- Job: the roof of a floor-drying blower. It leads air into a flat-lying wheel, closes the scroll and forms half of the carrying handle.
- Datum: wheel axis, and the parting with the lower shell.
- Lower shell: outline x -240 to 210, y -185 to 253; handle opening 30 mm high from y 200; nine 4.8 mm screws come from below. Its lip rises 3.5 mm past the parting, 1.7 to 3 mm inside the skin.
- Wheel: the eye is 234 mm across inside and its rim stands 43 mm up. It turns at 1,600 rpm and must not touch.
- Intake guard: four 4.8 mm screws at x ±114, y ±134, on seats 56 mm up. An 8.4 mm cord is wound beneath its rim.
- Control box: top 4.5 mm up; the cord leaves it upward at (188, -124).
- Outlet grille: fills the lower shell's outlet in the -x wall, y -148 to 186. Its 2.5 mm flange stands 7.7 mm up inside that wall and must be backed.
- Cord clip: base 18 x 17 mm at (185, 156), held by one 4 mm screw and kept from turning.
- Two rubber feet, 20 mm across, on the -y edge.
- Load: 280 N on the handle. Water drips on it.
- 20,000 a year.

The shell covers mains wiring, so it is flame-retardant PP. It is injection moulded, 3 mm thick.

Air turns in over a 38 mm flare to a 220 mm throat. The throat ends 34 mm up, so it reaches 9 mm into the wheel's eye. With a 226 mm outside it keeps 4 mm of radial gap there.

Around the inlet the roof falls at 9° to shed water, then blends into a steeper flat toward the handle. The handle is hollow. With its lower half it is about 23 x 34 mm, and 280 N over the 148 mm opening gives about 5 MPa.

A notch lets the cord out. Its walls end 0.5 mm above the control box, so they help to hold the box down when the cord is pulled. A square pocket stops the clip from turning.

Ribs and bosses hang along the pull with 0.5° of draft; only the foot pads need a slide.

CAD program (CadQuery, mm):

```python
"""Upper shell."""

import cadquery as cq
from math import cos, radians, sin, tan


def polar(r, angle, at=(0, 0)):
    return at[0] + r * cos(radians(angle)), at[1] + r * sin(radians(angle))


WALL = 3
DRAFT = 1
RIB_DRAFT = 0.5
PLAY = 0.3
SMALL, LARGE = 4, 4.8  # thread-forming screws
PILOT = {SMALL: 3.2, LARGE: 3.9}
BOSS = {SMALL: 9, LARGE: 10}
LEFT, RIGHT, BOTTOM, TOP, CORNER = -240, 210, -185, 231, 17
ROOF_EDGE = 9
SMALL_EDGE = 4
HANDLE_TOP, HANDLE_HALF, HANDLE_FOOT = 253, 87, 127
SLOT_LOW, SLOT_HIGH, SLOT_WIDE, SLOT_NARROW = 200, 230, 74, 53
NOTCH_X, NOTCH_LOW, NOTCH_HIGH = 172, -143, -102
ROOF, ROOF_SLOPE = 40, 9  # the conical roof, at the inlet's foot
FACET_Y, FACET_SLOPE, FACET_BLEND = 163, 16, 40  # the flat that falls from the roof to the handle
INLET_R, CREST, FLARE, THROAT_R, THROAT_END = 160, 77, 38, 110, 34
POSTS, POST_TOP = [(x, y) for x in (-114, 114) for y in (-134, 134)], 56
CLIP_AT, CLIP_SEAT = (185, 156), 24
BASE = -111
FLOOR = BASE + WALL
LAP, LIP = 1.4, 3.5  # lapped rim
WELLS = [(-216, 207), (-100, 226), (100, 226), (190, 211), (191, 110), (193, -66), (100, -168), (-110, -167), (-220, -166)]
SCROLL_AT, SCROLL_R, SCROLL_R2, SCROLL_TOP, SCROLL_T = (7, 10), 186, 208, 204, 1.6
TONGUE_ANGLE, TONGUE_R, SPREAD = 235, 15, 8  # the scroll is narrowest here, and the outlet widens from here
OUTLET_LOW, OUTLET_HIGH, SILL = -148, 186, -101
STOPS, STOP_L = (-65, 20, 105), 9  # they back the outlet grille
PAD_D, PAD_H, FOOT_SEAT = 23.5, 6, BOTTOM - PLAY
FRONT_FEET = [(x, 12.5) for x in (-141, 163)]
FOOT_CUP = 20.4
SPIGOT_D = 8
SPIGOT = 4.5
FOOT_HOLE = 10
FLANGE = 8
FLANGE_T = 2.5
PANEL_X = 200
BOX_TOP = 4.5
BEZEL_LOW = -173
BEZEL_HIGH = -84
CLIP_W = 18
CLIP_L = 17


def rounded(corners, t=0):
    """A wire t inside the outline through corners (x, y, radius), which run counterclockwise."""
    points = [cq.Vector(x, y) for x, y, _ in corners]
    bends = []
    for i, (_, _, radius) in enumerate(corners):
        corner = points[i]
        before = (corner - points[i - 1]).normalized()
        after = (points[(i + 1) % len(points)] - corner).normalized()
        half = before.cross(after).z / (1 + before.dot(after))  # tangent of half the turn
        corner = corner + (cq.Vector(-before.y, before.x) - before * half) * t
        cut = abs(half) * radius - half * t if radius else 0
        bends.append((corner - before * cut, before, corner + after * cut))
    edges = []
    for i, (start, way, end) in enumerate(bends):
        edges.append(cq.Edge.makeLine(bends[i - 1][2], start))
        if corners[i][2]:
            edges.append(cq.Edge.makeTangentArc(start, way, end))
    return cq.Wire.assembleEdges(edges)


def drafted(corners, start, end, angle, neutral=None, inset=0):
    """A prism that narrows by angle from start to end, and is inset from the corners' outline at neutral (or at start)."""
    way = 1 if end > start else -1
    neutral = start if neutral is None else neutral
    sections = [
        rounded(corners, inset + way * (z - neutral) * tan(radians(angle))).moved(cq.Location((0, 0, z)))
        for z in (start, end)
    ]
    return cq.Workplane(obj=cq.Solid.makeLoft(sections, True))


def oblong(x0, x1, y0, y1, radius=0):
    return [(x0, y0, radius), (x1, y0, radius), (x1, y1, radius), (x0, y1, radius)]


def peg(d, start, end, angle=RIB_DRAFT):
    """A round boss or core pin of diameter d at end, which widens toward start."""
    root = d / 2 + abs(end - start) * tan(radians(angle))
    return cq.Workplane(
        obj=cq.Solid.makeCone(root, d / 2, abs(end - start), cq.Vector(0, 0, start), cq.Vector(0, 0, end - start))
    )


def turned(*corners):
    """A body of revolution through corners (r, z, radius)."""
    return (
        cq.Workplane(obj=rounded(corners))
        .toPending()
        .revolve(360, (0, 0, 0), (0, 1, 0))
        .rotate((0, 0, 0), (1, 0, 0), 90)
    )


def pilot(d, bottom, mouth):
    """The cored hole for a thread-forming screw."""
    return peg(PILOT[d], bottom, mouth, -RIB_DRAFT)


def screw_boss(d, start, end):
    return peg(BOSS[d], start, end).cut(pilot(d, start, end))


def plan(t, height):
    """A drafted prism on the shells' outline with the handle, t inside their skin."""
    outline = [(LEFT, BOTTOM, CORNER), (RIGHT, BOTTOM, CORNER), (RIGHT, TOP, CORNER), (HANDLE_FOOT, TOP, 35),
               (HANDLE_HALF, HANDLE_TOP, 20), (-HANDLE_HALF, HANDLE_TOP, 20), (-HANDLE_FOOT, TOP, 35), (LEFT, TOP, CORNER)]
    slot = [(-SLOT_WIDE, SLOT_LOW, 8), (SLOT_WIDE, SLOT_LOW, 8), (SLOT_NARROW, SLOT_HIGH, 8), (-SLOT_NARROW, SLOT_HIGH, 8)]
    return drafted(outline, 0, height, DRAFT, inset=t).cut(drafted(slot, height, 0, DRAFT, neutral=0, inset=-t))


def scroll(mouth, start):
    """The spiral wall from the outlet round the tongue and back to the outlet, thinnest at the parting."""
    (x, y), low, high = SCROLL_AT, OUTLET_LOW - FLANGE / 2, OUTLET_HIGH + FLANGE / 2
    nose = polar(SCROLL_R + TONGUE_R, TONGUE_ANGLE, SCROLL_AT)
    crest = (x + SCROLL_R - SCROLL_R2 + (SCROLL_R2**2 - (SCROLL_TOP - y) ** 2) ** 0.5, SCROLL_TOP)
    tip = polar(TONGUE_R, 90 + SPREAD, nose)
    knee = tip[0] - (tip[1] - low) / tan(radians(SPREAD))
    bend = 60 * tan(radians(SPREAD / 2))  # the knee has a radius of 60
    path = (
        cq.Workplane()
        .moveTo(mouth, low)
        .lineTo(knee - bend, low)
        .tangentArcPoint(polar(bend, SPREAD, (knee, low)), relative=False)
        .lineTo(*tip)
        .tangentArcPoint(polar(SCROLL_R, TONGUE_ANGLE, SCROLL_AT), relative=False)
        .tangentArcPoint((x + SCROLL_R, y), relative=False)
        .tangentArcPoint(crest, relative=False)
        .lineTo(4 - SLOT_WIDE, SCROLL_TOP + 8)
        .lineTo(mouth, high)
        .wire()
        .val()
    )
    sections = [
        path.offset2D(SCROLL_T / 2 + z * tan(radians(RIB_DRAFT)))[0].moved(cq.Location((0, 0, z)))
        for z in (start, 0)
    ]
    return cq.Workplane(obj=cq.Solid.makeLoft(sections, True))


def openings(t=0):
    """The outlet and the opening for the control box, both open to the parting, t inside their ends."""
    outlet = oblong(LEFT - 9, LEFT + WALL + 2.5, OUTLET_LOW + t, OUTLET_HIGH - t)
    panel = oblong(PANEL_X, RIGHT + 9, BEZEL_LOW + t, BEZEL_HIGH - t)
    return [drafted(corners, LIP + 1, low, RIB_DRAFT, neutral=low) for corners, low in ((outlet, SILL), (panel, FLOOR))]


def at_feet(part, places):
    """Copies of a part that stand on the shell's edge and point outward."""
    part = part.rotate((0, 0, 0), (1, 0, 0), 90)
    return [part.translate((x, FOOT_SEAT, z)) for x, z in places]


def foot_pad():
    """A cup with a flat floor for the foot, and a spigot for its washer."""
    return (
        peg(PAD_D, -WALL, PAD_H, DRAFT)
        .edges(">Z")
        .fillet(1)
        .cut(peg(FOOT_CUP, PAD_H, 0, DRAFT))
        .union(peg(SPIGOT_D, 0, SPIGOT, DRAFT))
    )


def foot_hole():
    return pilot(SMALL, SPIGOT - FOOT_HOLE, SPIGOT)


def stops(start, end):
    """Ribs behind the outlet grille's flange, which leans with the wall."""
    x = LEFT + WALL + FLANGE_T + 2 * PLAY - min(end, 0) * tan(radians(DRAFT))
    return [drafted(oblong(x, x + STOP_L, y - 1, y + 1), start, end, DRAFT / 2, neutral=end) for y in STOPS]


def upper_form(t):
    """The upper shell as a solid, t inside its skin."""
    foot, reach, lean = INLET_R - t, 400, (CREST - ROOF) * tan(radians(DRAFT))
    form = turned((0, -9, 0), (reach, -9, 0), (reach, ROOF - t - (reach - foot) * tan(radians(ROOF_SLOPE)), 0), (foot, ROOF - t, 3 + t), (foot - lean, CREST - t, 8 - t),
                  (THROAT_R + t + lean, CREST - t, FLARE - t), (THROAT_R + t, THROAT_END, 0), (0, THROAT_END, 0))

    facet = (
        cq.Workplane()
        .box(2 * reach, reach, 30, centered=(True, False, False))
        .translate((0, 1, 0))
        .rotate((0, 0, 0), (1, 0, 0), -FACET_SLOPE)
        .translate((0, FACET_Y, ROOF - t))
    )
    form = (
        form.cut(facet)
        .edges(cq.selectors.NearestToPointSelector((0, FACET_Y + 60, ROOF / 2)))
        .fillet(FACET_BLEND - t)
    )

    # the roof's rim: the upper edges of the walls that rise from the parting
    form = (
        form.intersect(plan(t, CREST + 1))
        .faces()
        .filter(lambda f: f.BoundingBox().zmin < 1)
        .edges()
        .filter(lambda e: e.BoundingBox().zmin > 1)
        .fillet(ROOF_EDGE - t)
    )

    # the notch's rim, with its upright ends in the side wall
    notch = oblong(NOTCH_X - t, RIGHT + 9, NOTCH_LOW - t, NOTCH_HIGH + t, 3 + t)
    around = cq.selectors.BoxSelector(
        (NOTCH_X - t - 4, NOTCH_LOW - t - 4, -1), (RIGHT + 1, NOTCH_HIGH + t + 4, ROOF), boundingbox=True
    )
    form = (
        form.cut(drafted(notch, ROOF, -1, DRAFT, neutral=0))
        .edges(around)
        .filter(lambda e: e.Center().z > 1 and (e.BoundingBox().zmin > 1 or e.Center().x > NOTCH_X + 9))
        .fillet(SMALL_EDGE - t)
    )

    # the pocket keeps the clip from turning
    x, y = CLIP_W / 2 + PLAY + t, CLIP_L / 2 + PLAY + t
    pocket = drafted(oblong(-x, x, -y, y, 0.5 + t), ROOF, CLIP_SEAT - t, DRAFT, neutral=CLIP_SEAT - t)
    return form.cut(pocket.translate((*CLIP_AT, 0)))


def make_upper_shell():
    inside = scroll(LEFT + WALL + FLANGE_T + 2, ROOF + 5)
    for stop in stops(ROOF, 1):
        inside = inside.union(stop)
    well = screw_boss(LARGE, ROOF, 0)
    for x, y in WELLS:
        inside = inside.union(well.translate((x, y, 0)))
    inside = inside.union(peg(BOSS[SMALL], CLIP_SEAT, CLIP_SEAT - 15).translate((*CLIP_AT, 0)))
    inside = inside.intersect(upper_form(WALL / 2))

    rebate = plan(LAP, LIP + 0.5).cut(plan(WALL + PLAY, LIP + 0.5))
    for opening in openings(1):
        rebate = rebate.cut(opening)

    shell = upper_form(0)
    post = screw_boss(LARGE, ROOF - 4, POST_TOP)
    for x, y in POSTS:
        shell = shell.union(post.translate((x, y, 0)))
    for pad in at_feet(foot_pad(), FRONT_FEET):
        shell = shell.union(pad)
    shell = shell.cut(upper_form(WALL)).union(inside).cut(rebate)
    shell = shell.cut(drafted(oblong(NOTCH_X - 4, RIGHT - WALL - PLAY, NOTCH_LOW - 4, NOTCH_HIGH + 4), 0, BOX_TOP + 0.5, DRAFT))  # over the control box
    shell = shell.cut(pilot(SMALL, CLIP_SEAT - 13, CLIP_SEAT).translate((*CLIP_AT, 0)))
    for hole in at_feet(foot_hole(), FRONT_FEET):
        shell = shell.cut(hole)
    return shell


result = make_upper_shell()
```
